An actuator pulls a newborn's forearm through a quick-release fork. This piece is the forearm's half of that coupling.

Datum: the forearm's axis at the middle of the wrist strap, with z toward the hand, y toward the chest, and angles measured from x toward y.

- The fork takes an 8 mm ball centred at y = 24.5. Its cheeks are 6.2 mm apart and reach 3.5 mm past the ball's centre.
- The piece sits on a sewn strap lap. The lap's outside radius falls from 16.3 mm at z = -7 to 14.5 mm at z = 7, and it is flat from 88° to 135°.
- At rest the pull points 60° from x.
- Worst load: 10 N, up to 45° off that direction.
- It is used beside skin and wiped clean. 100 a year.

The fork fixes the ball and the strap fixes the foot, so the neck between them is the real choice. It leans 28° from y to point nearly along the resting pull. It is 3.7 mm thick where it leaves the ball, which leaves 1.3 mm to each cheek for swivelling, and it thickens toward the foot.

At 45° off, 10 N puts 7 N across the neck. Over 9.1 mm that is 64 N mm, or about 6 MPa at the 4.7 mm root, which suits tough resin.

The foot is 1.6 mm thick, 14 mm long and curved to the tapered lap. Centred at 108°, it stays within the flat part. Six 1.5 mm holes take the stitches, in two rows clear of the neck.

It is printed with the foot on the supports, so the ball stays smooth.

CAD program (CadQuery, mm):

```python
"""Wrist anchor. A ball on a curved foot, sewn to the wrist strap. Its neck points nearly along the resting pull."""

import math

import cadquery as cq

WALL = 2.5
UPPER_R, FORE_R, WRIST_R, CROOK_R = 22, 23, 16.5, 4
WRIST_Z = 77
BEND_Z = UPPER_R + CROOK_R
WRIST_STRAP_Z = 66
BALL_D = 8
NECK_D = 3.6
ROOT_D = 5.5
NECK_L = 13
NECK_ANGLE = 28
ANCHOR_T, ANCHOR_H, ANCHOR_AT, ANCHOR_ANGLE, ANCHOR_REACH, STITCH_D = 1.6, 14, 108, 17, 24.5, 1.5
ANCHOR_STITCHES, ANCHOR_STITCH_Z = (-12, 0, 12), 5


def fore_r(z):
    return FORE_R + (WRIST_R - FORE_R) * (z - BEND_Z) / (WRIST_Z - BEND_Z)


def polar(radius, angle):
    return radius * math.cos(math.radians(angle)), radius * math.sin(math.radians(angle))


def foot_outline(radius, z):
    inner, outer = radius - ANCHOR_T / 2, radius + ANCHOR_T / 2
    start, end = ANCHOR_AT - ANCHOR_ANGLE, ANCHOR_AT + ANCHOR_ANGLE
    return (
        cq.Workplane("XY", origin=(0, 0, z))
        .moveTo(*polar(inner, start))
        .threePointArc(polar(inner, ANCHOR_AT), polar(inner, end))
        .tangentArcPoint(polar(outer, end), relative=False)
        .threePointArc(polar(outer, ANCHOR_AT), polar(outer, start))
        .tangentArcPoint(polar(inner, start), relative=False)
        .close()
        .val()
    )


radii = [fore_r(WRIST_STRAP_Z + side * ANCHOR_H / 2) - WALL + ANCHOR_T / 2 for side in (-1, 1)]

neck = cq.Solid.makeCone(
    NECK_D / 2 - 0.3,
    ROOT_D / 2,
    NECK_L,
    cq.Vector(0, ANCHOR_REACH, 0),
    cq.Vector(*polar(1, -90 - NECK_ANGLE), 0),
)
wrist = cq.Solid.makeCone(*radii, ANCHOR_H, cq.Vector(0, 0, -ANCHOR_H / 2))
foot = cq.Solid.makeLoft(
    [foot_outline(radius, side * ANCHOR_H / 2) for side, radius in zip((-1, 1), radii)],
    True,
)

anchor = (
    cq.Workplane("XY", origin=(0, ANCHOR_REACH, 0))
    .sphere(BALL_D / 2)
    .union(cq.Workplane(obj=neck))
    .cut(cq.Workplane(obj=wrist))
    .union(cq.Workplane(obj=foot))
)

stitches = (
    cq.Workplane("YZ")
    .pushPoints([(0, -ANCHOR_STITCH_Z), (0, ANCHOR_STITCH_Z)])
    .circle(STITCH_D / 2)
    .extrude(radii[0] + ANCHOR_T)
)
for angle in ANCHOR_STITCHES:
    anchor = anchor.cut(stitches.rotate((0, 0, 0), (0, 0, 1), ANCHOR_AT + angle))

result = anchor
```
